Each motor of a quadcopter sits on two clamps, 36 mm apart along a 20 mm aluminium arm tube, and this part is the lower half of one clamp. The upper half mirrors it across the tube's axis and has M3 threads 22 mm to each side. Screws come up from below, through a flat plate whose face lies 12.5 mm under the axis and which is 53 mm wide. The rotor's 28 N of lift is shared by the two clamps and presses this half up against the tube. The tube's wall is only 1.8 mm, so the squeeze must be limited however hard a fitter tightens the screws. Eight go into each aircraft, 800 a year, for outdoor use.

Limiting the squeeze is the main problem. The joint face lies 0.1 mm below the tube's axis, so the two halves start 0.2 mm apart. The screws close that gap and then pull metal on metal, and further tightening no longer reaches the tube.

To let the ends move, a 6 mm notch on each side separates the seat from the screw ear and leaves a 4 mm web that bends. That bending is why I choose 7075-T6 over a softer alloy. The seat has the tube's own 10 mm radius. The part is 51 mm wide, inside the plate's edges, and 6 mm long along the tube. Its 3.4 mm holes are plain, since the threads are in the other half. The whole profile is milled from one side, which suits 800 small parts a year without a die.

The model, in CadQuery:

```python
"""Tube saddle. The lower half, drawn upside down: the tube's axis is z, and the plate lies on the +y face."""

import cadquery as cq

M3_HOLE = 3.4
ARM_D = 20
MOUNT_SCREWS = (36, 44)
SADDLE_T, SADDLE_H, SADDLE_L = 6, 12.5, 51  # along the tube, from the tube's axis to the plate, and across the tube
SADDLE_NOTCH_Y, SADDLE_NOTCH_W, SADDLE_WEB = 15.5, 6, 4
SADDLE_SPLIT = 0.2  # the screws close it, which limits the squeeze on tube and saddle

tube = cq.Workplane("XY").circle(ARM_D / 2).extrude(SADDLE_T, both=True)

notches = (
    cq.Workplane("XY")
    .pushPoints([(SADDLE_NOTCH_Y, 0), (-SADDLE_NOTCH_Y, 0)])
    .slot2D(2 * (SADDLE_H - SADDLE_WEB), SADDLE_NOTCH_W, 90)
    .extrude(SADDLE_T, both=True)
)

screws = (
    cq.Workplane("XZ")
    .pushPoints([(MOUNT_SCREWS[1] / 2, 0), (-MOUNT_SCREWS[1] / 2, 0)])
    .circle(M3_HOLE / 2)
    .extrude(1.5 * SADDLE_H, both=True)
)

half = (
    cq.Workplane("XY")
    .center(0, SADDLE_SPLIT / 2)
    .rect(SADDLE_L, SADDLE_H - SADDLE_SPLIT / 2, centered=(True, False))
    .extrude(SADDLE_T / 2, both=True)
    .cut(tube)
    .cut(notches)
    .cut(screws)
)

result = half
```
